A toothed belt turns the hollow input shaft of a reducer inside a robot's elbow. Design the pulley on that shaft.

- Shaft: 18 mm outside, with two flats 0.5 mm deep, 90° apart, along its last 18 mm. Cables run inside it, so nothing may enter its bore.
- From the shaft's free end, a wall face lies at 17 mm and the belt's centre at 9.5 mm.
- Belt: HTD 3M, 6 mm wide. The pulley needs 30 teeth, for a ratio of 21:30 from the motor.
- The belt is slipped on sideways over the shaft's free end, together with the motor. The motor's pulley has flanges that guide it.
- Torque 0.24 N·m at peak, up to 4,170 rpm; belt pull 40 N.
- Clean, dry housing. One per robot, 200 robots a year.

Thirty teeth of 3 mm pitch give a tip diameter of 27.89 mm. With grooves 1.28 mm deep, 3.7 mm of metal remains over the 18 mm shaft. Set screws there would cut through the teeth and lie under the belt, so they get a hub of their own.

The hub is 25 mm across and 5.5 mm long, at the shaft's free end. It stays below the groove bottoms at 25.3 mm, so the belt slides over it and the groove cutter runs out freely. There are no flanges, for the same reason. The toothed face is 7 mm wide for the 6 mm belt.

Two M3 set screws, 90° apart, stand on the shaft's flats. At peak they hold 0.24 / 0.0085 = 28 N between them, and they don't reach the cables.

The blank is turned from 6061 and the grooves are milled. Aluminium is light on a fast shaft, and ample for this torque.

The part in FreeCAD (millimetres):

```python
"""J4 pulley. z = 0 is the end of the teeth that faces the wall; the hub points to +z, and the shaft's free end lies at z = 13."""

import math
import FreeCAD as App
import Part
from FreeCAD import Vector

PLAY = 0.02
BELT_PITCH = 3
PITCH_LINE = 0.38
GROOVE_R, GROOVE_DEPTH, GROOVE_FLANK, GROOVE_TIP_R = 0.91, 1.28, 7, 0.3  # the standard 3M groove (JB/T 7512.2); the flank's lean in degrees
GROOVE_RUN_OUT = 0.01  # the tip radii end so far above the turned rim
PULLEY_FACE = 7
PULLEY_HUB = 5.5
SET_SCREW = 3
J4_TEETH = (21, 30)


def polar(r, angle, centre=(0, 0)):
    return (centre[0] + r * math.cos(math.radians(angle)), centre[1] + r * math.sin(math.radians(angle)))


def tip_diameter(teeth):
    return round(teeth * BELT_PITCH / math.pi - 2 * PITCH_LINE, 2)


def hub_pulley(teeth, bore):
    """Blank and set screw holes of a pulley for a hollow input shaft; its hub stays under the grooves."""
    hub, end = min(bore + 10, math.floor(tip_diameter(teeth) - 2 * GROOVE_DEPTH - 0.2)), PULLEY_FACE + PULLEY_HUB
    rim_r, hub_r, bore_r, edge = tip_diameter(teeth) / 2, hub / 2, (bore + PLAY) / 2, 0.3
    section = [
        (bore_r + edge, 0), (rim_r - edge, 0), (rim_r, edge),
        (rim_r, PULLEY_FACE - edge), (rim_r - edge, PULLEY_FACE), (hub_r, PULLEY_FACE),
        (hub_r, end - edge), (hub_r - edge, end), (bore_r + edge, end),
        (bore_r, end - edge), (bore_r, edge),
    ]
    outline = Part.makePolygon([Vector(r, 0, z) for r, z in section + section[:1]])
    blank = Part.Face(outline).revolve(Vector(0, 0, 0), Vector(0, 0, 1), 360)

    # the set screw holes break through into the bore
    bottom = hub_r - ((hub - bore) / 2 + 0.5)
    holes = [
        Part.makeCylinder(SET_SCREW / 2, hub_r + 1 - bottom, way * bottom + Vector(0, 0, end - PULLEY_HUB / 2), way)
        for way in (Vector(1, 0, 0), Vector(0, 1, 0))
    ]
    return blank.cut(holes)


def groove_side(teeth):
    """The +y side of the groove on +x: the root's centre, the flank's foot and top, the tip radius's middle and its end over the rim."""
    root, r = (tip_diameter(teeth) / 2 - GROOVE_DEPTH + GROOVE_R, 0), tip_diameter(teeth) / 2 + GROOVE_RUN_OUT
    aside = GROOVE_R + GROOVE_TIP_R - root[0] * math.sin(math.radians(GROOVE_FLANK))
    angle = GROOVE_FLANK + math.degrees(math.asin(aside / (r - GROOVE_TIP_R)))
    tip = polar(r - GROOVE_TIP_R, angle)
    middle = polar(GROOVE_TIP_R, (GROOVE_FLANK - 90 + angle) / 2, tip)
    return root, polar(GROOVE_R, GROOVE_FLANK + 90, root), polar(GROOVE_TIP_R, GROOVE_FLANK - 90, tip), middle, polar(r, angle)


def cut_grooves(blank, teeth, z0, z1):
    (root, _), *side = groove_side(teeth)
    foot, top, middle, rim = [Vector(x, y, z0) for x, y in side]
    foot2, top2, middle2, rim2 = [Vector(x, -y, z0) for x, y in side]
    out = Vector(1, 0, 0)
    outline = Part.Wire([
        Part.Arc(foot2, Vector(root - GROOVE_R, 0, z0), foot).toShape(),
        Part.LineSegment(foot, top).toShape(),
        Part.Arc(top, middle, rim).toShape(),
        Part.LineSegment(rim, rim + out).toShape(),
        Part.LineSegment(rim + out, rim2 + out).toShape(),
        Part.LineSegment(rim2 + out, rim2).toShape(),
        Part.Arc(rim2, middle2, top2).toShape(),
        Part.LineSegment(top2, foot2).toShape(),
    ])
    groove = Part.Face(outline).extrude(Vector(0, 0, z1 - z0))
    grooves = [groove.rotated(Vector(0, 0, 0), Vector(0, 0, 1), 360 * k / teeth) for k in range(teeth)]
    return blank.cut(grooves)


teeth = J4_TEETH[1]
shaft = 18  # outside of the hollow input shaft

blank = hub_pulley(teeth, shaft)
pulley = cut_grooves(blank, teeth, -1, PULLEY_FACE + 1)

result = pulley
Part.show(result)
```
